- Couples a small gearmotor to a bought plastic wheel and carries that wheel.
- Datum: the gearbox's front face, measured outward along the shaft.
- Motor: a fixed nose ends at 0.7 mm. The 3 mm steel shaft ends at 10 mm, with a 0.2 mm end chamfer. From 1.5 mm on it is a D, 2.5 mm across the flat.
- Wheel: the ABS hub starts at 5 mm. Its socket is 5.36 mm round and 3.66 mm across two flats, 8.5 mm deep.
- Tyre: 66 mm in diameter, inner face at 4.15 mm.
- The cart's side wall, between 0.9 and 2.4 mm at its top, has a 9.4 mm wide slot for this part. Its draft brings the outer face in to 2.13 mm just below the slot. The plate above the wall also ends at 2.4 mm.
- Load: 0.18 N m with the wheel blocked; 8 N radial at 17.4 mm.
- The gearbox must not take the force of fitting the wheel. In repair, the wheel must come off the motor with a hand tool.
- Dry rooms. Two per cart, 10,000 a year.

The part is round apart from two flats and a cross hole, so it is turned from 8 mm brass C360 bar, which cuts freely.

The outer 8 mm is 5.4 mm round and 3.7 mm across the flats, 0.04 mm over the hub's socket. The wheel is pressed on while the loose axle stands on its collar, so the gearbox sees no force.

A 3 mm bore takes the motor shaft and steps down to 2.8 mm at 8.9 mm depth. The shaft's chamfer stops on that step, which leaves 0.3 mm to the motor's nose.

The collar, 8 mm in diameter and 4 mm long, clears the wall slot by 0.7 mm a side. It holds an M2.5 set screw on the shaft's flat, with 2.5 mm of thread. The hole's centre is 1.15 mm from the tyre's face, so a 1.3 mm hex key, 0.75 mm from its centre to its corners, passes the tyre. Above the shaft, the side wall and the plate come as near as 0.6 mm to that centre, so in repair the motor is first run until the screw faces down, where the wall leaves 0.87 mm. If the motor is dead with the screw facing up, the box with that wall comes off and the motor is unscrewed from the cart.

Over the flats only 0.35 mm of brass remains round the bore. Blocked, it sees at most 180 / (2 x 7.1 x 0.35) = 36 MPa in shear.

The model, in build123d:

```python
"""Axle.

z = 0 is the collar's inner end, 1 mm out from the gearbox's front face; z points outward.
motor_y and axle_y are measured from the cart's centre line.
"""

from build123d import *

motor_y = 43.6
nose_l = 0.7
motor_shaft_d = 3
motor_shaft_l = 10
shaft_d = 5.4
shaft_flats = 3.7
shaft_grip = 8
collar_d, collar_l, collar_gap, axle_core_d = 8, 4, 0.3, 2.8
axle_y = motor_y + nose_l + collar_gap
lead_in, edge_break = 0.4, 0.2
axle_bore_l = motor_y + motor_shaft_l - axle_y - edge_break / 2  # the shaft's chamfer stops on the step
set_screw_d = 2.5


def level(z):
    return Plane.XY.offset(z)


def axle_profile():
    """The turned outside, from the collar's end to the tip, as (radius, length)."""
    tip = collar_l + shaft_grip
    return [(collar_d / 2 - edge_break, 0), (collar_d / 2, edge_break), (collar_d / 2, collar_l - edge_break), (collar_d / 2 - edge_break, collar_l),
            (shaft_d / 2, collar_l), (shaft_d / 2, tip - lead_in), (shaft_d / 2 - lead_in, tip)]


with BuildPart() as axle:
    with BuildSketch(Plane.XZ):
        Polygon((0, 0), *axle_profile(), (0, collar_l + shaft_grip), align=None)
    revolve(axis=Axis.Z)
    with BuildSketch(level(collar_l)):
        with GridLocations(0, shaft_flats + shaft_d, 1, 2):
            Rectangle(shaft_d, shaft_d)
    extrude(amount=shaft_grip, mode=Mode.SUBTRACT)
    Hole(axle_core_d / 2)
    with Locations(Plane.XY.reverse()):
        CounterSinkHole(motor_shaft_d / 2, motor_shaft_d / 2 + lead_in, axle_bore_l, 90)
    # The set screw bears on the flat of the motor's shaft.
    with Locations(Plane((collar_d / 2, 0, collar_l / 2), z_dir=(1, 0, 0))):
        Hole(set_screw_d / 2, collar_d / 2)

result = axle.part
```
